Three projectors ride in a moving simulator cabin, and one shelf design should hold each of them. A projector weighs 19 kg, covers 300 × 400 mm and has four M8 threads. From the middle of its base these lie 110 mm to each side, at 0 and 140 mm toward the lens. One shelf rests on a roof ring 120 mm wide and overhangs it, with the projector's middle 80 mm beyond the ring's edge. A tube hoop of Ø35 mm stands on it astride the projector, its legs 480 mm apart and 140 mm behind the middle. The other two shelves hang under a beam 60 mm wide. It crosses them at 50° to their width, 60 mm behind the middle. A hard stop loads the shelf with 3.7 times the projector's weight, and the picture must not shake. The frame is welded aluminium. Six a year.

One flat plate can serve all three places if its holes stay clear of the crossing beam. The nearest hole centre is 44 mm from the beam's centreline, 14 mm outside its edge, so a 13 mm screw head still fits. That saves a second design at six a year.

The plate is 540 × 400 mm with 20 mm corners, laser cut from 6061-T6. The length matches the projector, and the width gives the hoop's legs, 515 mm overall, a seat with 12 mm to spare.

Stiffness sets the thickness. On the ring, 186 N at an 80 mm overhang bends an 8 mm plate by 0.02 mm, which would mean 110 Hz if the projector only bobbed up and down. But it is 225 mm high and also rocks on the plate: a tilting stiffness of 19.9 kNm/rad against an inertia of 0.57 kg m² puts its lowest frequency near 30 Hz, still well above the cabin's motion. In a hard stop the stress is only 690 × 80 / 5,760 = 10 MPa. Four 9 mm holes take the M8 screws.

The part in CadQuery (millimetres):

```python
"""Projector shelf."""

import cadquery as cq


def corners(x, y, centre=(0, 0)):
    return [(centre[0] + i * x, centre[1] + j * y) for i, j in ((1, 1), (-1, 1), (-1, -1), (1, -1))]


CLEAR = {3: 3.4, 4: 4.5, 5: 5.5, 6: 6.6, 8: 9, 10: 11, 12: 13.5, 16: 17.5, 20: 22}
SHELF_W = 540
SHELF_L = 400
SHELF_T = 8
PROJECTOR_SPOTS = corners(110, 70, (0, 70))
FIT_M = 8
FLOOR_R = 20

result = (
    cq.Workplane("XY")
    .box(SHELF_W, SHELF_L, SHELF_T)
    .edges("|Z")
    .fillet(FLOOR_R)
    .faces(">Z")
    .workplane(origin=(0, 0, 0))
    .pushPoints(PROJECTOR_SPOTS)
    .hole(CLEAR[FIT_M])
)
```
